Between the right shoulder's drive and the upper arm's frame we need a housing that carries all the arm's load and leaves room for cables. Datum: the arm's long axis, and the shoulder axis that crosses it fore and aft. Heights are below that axis.

- Above: a drive housing, 70 across, turns about the shoulder axis. With the arm straight down, the housing's foot lies 31 to 39 inward, 32 wide, and reaches down to 44.
- Front: a bracket bears on a plane 31 ahead of the arm axis, with a pad 56 wide down to 69. Its M4 screws: 12 either side at 58, 16 outward at 46. Holes for 4 mm pins: 21 inward at 54, 23 outward at 44.
- Inner side: a shoulder flange, 92 across, has its face 39 inward. Behind it a fixed collar, 98 across, has its face 51 inward. The arm swings 10° toward them.
- Below: the frame's round head, 84.95 across, with flats 70 apart at its inner and outer sides, from 118 to 130, with four radial M3 threads at 124, 25° either side of front and back.
- A 6 mm cable is tied at the back, at 96.

Loads: 107 N m fore and aft, 70 N m sideways, 70 N m in twist. Ten a year.

A tube is the natural shape for bending and twist from every side. I turn it from 6061, 91 mm outside and 85 inside, 93 mm long. At 107 N m the plain tube sees only 107,000 / 17,700 = 6 MPa. The 3 mm wall is there for the screws.

Turning leaves a 26 mm thick end wall at the top. Milling removes most of it, so cables can pass and the drive housing's foot can dip in when the arm swings inward, and keeps a block at the front. The bracket's pad sinks into a notch there and bears on 10 mm of metal, which takes its M4 threads and pins. This joint is tighter than the tube. At 107 N m the pad can tip about the block's lower edge, at 64, and the upper screw then pulls 107,000 × 18 / (18² + 2 × 6²) = 4,900 N. A class 8.8 M4 clamps with only about 4,000 N, so the pad would lift. All three screws are therefore class 12.9, tightened to 5 N m, which clamps with about 6,000 N each and holds the pad down with a fifth to spare.

The top ends 38 mm below the shoulder axis, 3 mm clear of the drive housing. A slanted cut on the inner side clears the shoulder flange when the arm swings in, and the collar behind it by 1.5 mm.

The frame's head fits the bore with 0.05 mm of play over 12 mm, which shares the bending with four M3 screws. In twist each screw takes 70 / (4 × 0.0425) = 410 N. That is too much for friction: an M3 clamps with about 2,000 N and holds some 300 N, so with screws alone the joint would slip at full twist by up to 0.4 mm in its 3.4 mm holes. The head is therefore set in the bore with high-strength retaining compound, and with activator, since aluminium cures it poorly. Over the 1,970 mm² where they meet, the twist loads it with only 0.8 MPa. Such a compound holds some 20 MPa on steel, and even a quarter of that on aluminium is six times the load. This part and the frame then stay together, and the arm comes off at the bracket. A few slots pierce the wall.

CAD program (FreeCAD, mm):

```python
"""Right arm shell."""

import math
import FreeCAD as App
import Part
from FreeCAD import Vector

R12 = 6.2
PIN_HOLE = 4.05                                         # H12, for a spring pin ISO 8752 of 4
CLEARANCE = {3: 3.4}
X, Y, Z = Vector(1, 0, 0), Vector(0, 1, 0), Vector(0, 0, 1)


def slot(low, high, side, depth):
    """An upright slot from its lowest to its highest point; side is half its width and depth its run, both vectors."""
    rise = Z * side.Length
    a, b = low + side + rise, high + side - rise
    c, d = high - side - rise, low - side + rise
    edges = [Part.LineSegment(a, b), Part.Arc(b, high, c), Part.LineSegment(c, d), Part.Arc(d, low, a)]
    return Part.Face(Part.Wire([e.toShape() for e in edges])).extrude(depth)


def polar(radius, angle):
    return radius * math.cos(math.radians(angle)), radius * math.sin(math.radians(angle))


def plug_pocket(radius, y, z, height):
    """The bore's outline in front of y, with the corners that a cutter can't reach into filled."""
    v = y + R12
    u = math.sqrt((radius - R12) ** 2 - v ** 2)
    angle = math.degrees(math.atan2(v, u))
    du, dv = polar(R12, (angle - 90) / 2)
    eu, ev = polar(radius, angle)
    edges = [
        Part.LineSegment(Vector(-u, y, z), Vector(u, y, z)),
        Part.Arc(Vector(u, y, z), Vector(u + du, v + dv, z), Vector(eu, ev, z)),
        Part.Arc(Vector(eu, ev, z), Vector(0, radius, z), Vector(-eu, ev, z)),
        Part.Arc(Vector(-eu, ev, z), Vector(-u - du, v + dv, z), Vector(-u, y, z)),
    ]
    return Part.Face(Part.Wire([e.toShape() for e in edges])).extrude(Z * height)


ARM_CHEEK_Y = (-41, -31)
PAD = (-28, 28, -69, -23, 22)
SHELL_D, SHELL_BORE, SHELL_Z, PLUG_Z = 91, 85, (-131, -38), -64
UPPER_CAGE_Z = -118
PAD_SCREWS = ((-12, -58), (12, -58), (16, -46))      # class 12.9, tightened to 5 N m
PAD_PINS = ((-21, -54), (23, -44))      # blind in the bracket
SHELL_SCREWS = (65, 115, 245, 295)      # the frame's head is also set in the bore with retaining compound and activator
SHELL_CLAMP_Z = -96


def make_left_arm_shell():
    top, r = SHELL_Z[1], SHELL_D / 2
    cheek = ARM_CHEEK_Y[1]
    piece = Part.makeCylinder(r, top - SHELL_Z[0], Vector(0, 0, SHELL_Z[0]))
    bore = Part.makeCylinder(SHELL_BORE / 2, PLUG_Z - SHELL_Z[0] + 1, Vector(0, 0, SHELL_Z[0] - 1))
    bore.rotate(Vector(0, 0, 0), Z, -90)        # the seam lies below the plug
    piece = piece.cut(bore)
    piece = piece.cut(plug_pocket(SHELL_BORE / 2, cheek + 10, PLUG_Z, top - PLUG_Z + 1)).removeSplitter()

    corners = [Vector(x, -r - 1, z) for x, z in ((-6, top), (-50, top), (-50, -63))]
    flange = Part.Face(Part.makePolygon(corners + corners[:1])).extrude(Y * (2 * r + 2))       # clears the shoulder flange
    piece = piece.cut(flange)

    pad = Part.makeBox(PAD[1] - PAD[0] + 0.4, cheek + r + 1, PAD[3] - PAD[2] + 0.2,
                       Vector(PAD[0] - 0.2, -r - 1, PAD[2] - 0.2))
    pad = pad.makeFillet(PAD[4], [e for e in pad.Edges if e.BoundBox.YLength > 1 and
                                  e.BoundBox.XLength < 0.01 and e.BoundBox.ZLength < 0.01])
    piece = piece.cut(pad)

    cuts = []
    for x, z0, z1 in ((22, -120, -102), (-14, -116, -106)):
        cuts.append(slot(Vector(x, -r - 1, z0), Vector(x, -r - 1, z1), X * 2, Y * (r + 1 - 30)))
    for z0, z1 in ((-113, -88), (-80, -69)):
        cuts.append(slot(Vector(30, 0, z0), Vector(30, 0, z1), Y * 3.5, X * (r + 1 - 30)))

    # tapped holes
    cuts.append(Part.makeCylinder(3 / 2, 4, Vector(0, r - 3.5, SHELL_CLAMP_Z), Y))
    for x, z in PAD_SCREWS:
        cuts.append(Part.makeCylinder(4 / 2, 11, Vector(x, cheek - 0.5, z), Y))

    # pin holes
    for x, z in PAD_PINS:
        cuts.append(Part.makeCylinder(PIN_HOLE / 2, 14, Vector(x, cheek - 7, z), Y))

    # clearance holes
    for a in SHELL_SCREWS:
        cuts.append(Part.makeCylinder(CLEARANCE[3] / 2, 4, Vector(*polar(r - 3.5, a), UPPER_CAGE_Z - 6),
                                      Vector(*polar(1, a), 0)))
    for tool in cuts:
        piece = piece.cut(tool)
    return piece


part = make_left_arm_shell()

result = part.mirror(Vector(0, 0, 0), Y)
Part.show(result)
```
